The base of our walking frame is a loop of 70 mm square steel tube, and we need the piece that crosses each rear corner at 45°. Take the frame's centreline as x = 0 and the front axle as y = 0. The rear cross member lies at y = 965 and ends at x = 295. The side rail lies at x = 585 and starts at y = 675. All centrelines are at the same height, and the joints are welded. A rear wheel unit hangs on short 70 mm posts welded to this piece's underside and pushes up with as much as 600 N, anywhere along it and up to 81 mm beside its centreline. The frame is used indoors and has a limit on its mass. Both corners are alike, so we need 20 a year.

The piece spans 290 mm each way, so its centreline is 410 mm long. I use the same 70 mm square section as its neighbours, in S355, so that the walls meet all round and the weld runs on flat faces. Each joint turns 45°, so both ends are sawn at 22.5°, leaning opposite ways. The cut faces then match those of the cross member and the rail.

Only the wall is left to choose. With 600 N at mid-span and the ends taken as free, the moment is 600 × 0.41 / 4 = 62 N m. A 1.2 mm wall has a section modulus of 7.4 cm³, which gives about 8 MPa. The twist, 600 × 0.081 = 49 N m, adds some 4 MPa of shear. So the thin wall serves, and it saves mass. There are no holes: the posts are welded straight to the lower face. Two saw cuts make the piece, and one piece fits either side.

The part in OpenSCAD (millimetres):

```openscad
// Lower corner. It is drawn lying along x, not in its place on the frame: the origin is the middle of one sawn end, y points to the inside of the loop, and z is up.

$fn = 96;

TUBE = 70;
TUBE_CORNER = 3;
THIN_WALL = 1.2;
LOWER_CORNER = 290;
EIGHTH = 22.5;

length = norm([LOWER_CORNER, LOWER_CORNER]);

module rounded_square(size, r) {
    offset(r = r)
        square(size - 2 * r, center = true);
}

module tube(length, wall) {
    translate([-TUBE, 0, 0])
        rotate([90, 0, 90])
            linear_extrude(length + 2 * TUBE)
                difference() {
                    rounded_square(TUBE, TUBE_CORNER);
                    rounded_square(TUBE - 2 * wall, TUBE_CORNER - wall);
                }
}

// The space between the two mitre cuts, seen from above.
module between_mitres(length, mitre) {
    run = TUBE * tan(mitre);
    linear_extrude(2 * TUBE, center = true)
        polygon([
            [-run, -TUBE],
            [length + run, -TUBE],
            [length - run, TUBE],
            [run, TUBE]
        ]);
}

intersection() {
    tube(length, THIN_WALL);
    between_mitres(length, EIGHTH);
}
```
